We need a permanent pivot pin for the hinge of a stainless pipe clamp. It is fixed in a forked ear and a flat link turns on it.

From the ear's middle plane, the outer faces lie at ±8.25 mm and the link's slot at ±1.15 mm. The holes through both cheeks are 3.5 mm, with a 90 degree countersink opening to 4.4 mm at each outer face. The link is 2 mm thick with a 3.6 mm hole, and pulls square to the pin with up to 2.0 kN.

The pin must never work loose, and it is not taken out for service. Gloved hands pass over its ends, which may stand up to 1 mm proud. It may not rust, and is wiped with isopropanol. Each clamp has two, so 40,000 a year.

Since the joint is never opened, a riveted pin does the job with no clip or thread. It is cold headed from soft 302HQ wire, a heading grade of 304, which forms a second head without cracking and needs no plating.

The shank is 3.4 mm, so it slides through the 3.5 mm holes before riveting. The link loads it in double shear: 2,000 / (2 x 9.1 mm²) = 110 MPa.

Both ends finish as 4.2 mm heads with a 90 degree cone beneath, seated in the countersinks, so the pin is locked both ways. The heads stand 0.4 mm proud, making the set pin 17.3 mm long. Their rims are rounded to 0.25 mm so that they don't catch a glove.

The model, in build123d:

```python
"""Hinge pin."""

from build123d import *

THICK = 16.5
HINGE_HOLE_D = 3.5
PIN_PLAY = 0.1
HEAD_OVER, SINK_OVER = 0.7, 0.9  # head and 90 degree countersink, over the hole's diameter
HEAD_PROUD, HEAD_EDGE_R = 0.4, 0.25  # each head's height above the ear's outer face, and its rim's radius
hole_d = HINGE_HOLE_D
proud = HEAD_PROUD

pin_r, head_r = (hole_d - PIN_PLAY) / 2, (hole_d + HEAD_OVER) / 2
neck = (THICK - SINK_OVER - PIN_PLAY) / 2
top = THICK / 2 + proud
head = [(pin_r, neck), (head_r, neck + head_r - pin_r), (head_r, top), (0, top)]
with BuildPart() as pin:
    with BuildSketch(Plane.XZ):
        Polygon(*[(r, -z) for r, z in head[::-1]], *head, align=None)
    revolve(axis=Axis.Z)
    if proud:
        fillet(pin.faces().filter_by(Plane.XY).edges(), HEAD_EDGE_R)

result = pin.part
```
